At the top of its travel, a robot's lift must run against a urethane ring before anything else touches. This part holds that ring.

Datum: the ball screw's axis, at the underside of the top flange; mm.

- The ring, 34 outside, 24 inside and 10 high, is bonded under the part. Its lower face must lie 120 below the flange.
- The ball nut, 36 across, rises against the ring with up to 13 kN.
- The screw, 20 across, turns inside and must not be touched.
- The flange has three M3 threads on a 41 circle, at −15°, 90° and 195°.
- A mast 100 across slides past, its axis 76 away at −90°, through a flange opening of 104.
- Cleanroom air; 300 a year.

The load is pure compression, so a plain tube does it. I give it the ring's own section, 34 mm outside and 24 mm inside, so that the urethane is backed all over. Its area is 455 mm², and 13 kN makes 29 MPa, far below what 6061-T6 bears. The bore leaves 2 mm all round the screw.

The length is 120 less the ring's 10, so 110 mm. The top face bears straight on the flange. The three M3 screws only hang the part up and see none of the thrust.

They need a collar, which I make 48 mm across and 4 mm thick. That is as wide as it can go: its edge then just reaches the 104 mm opening and stays 2 mm from the mast. On the 41 mm circle the 5.5 mm screw heads clear the tube by 0.75 mm. Everything is round except three holes, so it is turned from bar and drilled.

CAD program (build123d, mm):

```python
"""Stop tube. Hangs from the flange round the ball screw, and carries the upper bumper."""

import math
from build123d import *

BODY_H = 603
FLANGE_PILOT = 4  # height of the step under the top flange, from whose lower face the tube hangs
CEILING = BODY_H - FLANGE_PILOT
STROKE = 350
BUMPER_D = 34
BUMPER_BORE = 24
BUMPER_H = 10
STOP_TUBE_FLANGE = (48, 4)  # diameter, thickness
STOP_TUBE_PCD = 41
NUT_L = 51
NUT_FLANGE_T = 10
DECK_Z = 88
CLEARANCE = {2: 2.4, 2.5: 2.9, 3: 3.4, 4: 4.5, 5: 5.5, 6: 6.6}
UP = (0, 0, 1)
STANDING, HANGING = (Align.CENTER, Align.CENTER, Align.MIN), (Align.CENTER, Align.CENTER, Align.MAX)
CUT = Mode.SUBTRACT


def polar(r, angle):
    return r * math.cos(math.radians(angle)), r * math.sin(math.radians(angle))


def on_circle(pcd, angles, centre=(0, 0)):
    return [(centre[0] + x, centre[1] + y) for x, y in (polar(pcd / 2, a) for a in angles)]


def facing(way, *points):
    """Places on a face that looks along way."""
    return [Location(Plane(point, z_dir=way)) for point in points]


def level(z, points, way=UP):
    return facing(way, *[(x, y, z) for x, y in points])


def disc(d, z0, z1, at=(0, 0), mode=Mode.ADD):
    with Locations((*at, z0)):
        Cylinder(d / 2, z1 - z0, align=STANDING, mode=mode)


def drill(places, d, depth):
    with Locations(*places):
        Cylinder(d / 2, depth, align=HANGING, mode=CUT)


STOP_TUBE_HOLES = on_circle(STOP_TUBE_PCD, (-15, 90, 195))
STOP_TUBE_L = CEILING - BUMPER_H - (DECK_Z + NUT_L - NUT_FLANGE_T + STROKE)

flange_d, flange_t = STOP_TUBE_FLANGE
with BuildPart() as tube:
    disc(BUMPER_D, -STOP_TUBE_L, 0)
    disc(flange_d, -flange_t, 0)
    disc(BUMPER_BORE, -STOP_TUBE_L, 0, mode=CUT)
    drill(level(0, STOP_TUBE_HOLES), CLEARANCE[3], flange_t)

result = tube.part
```
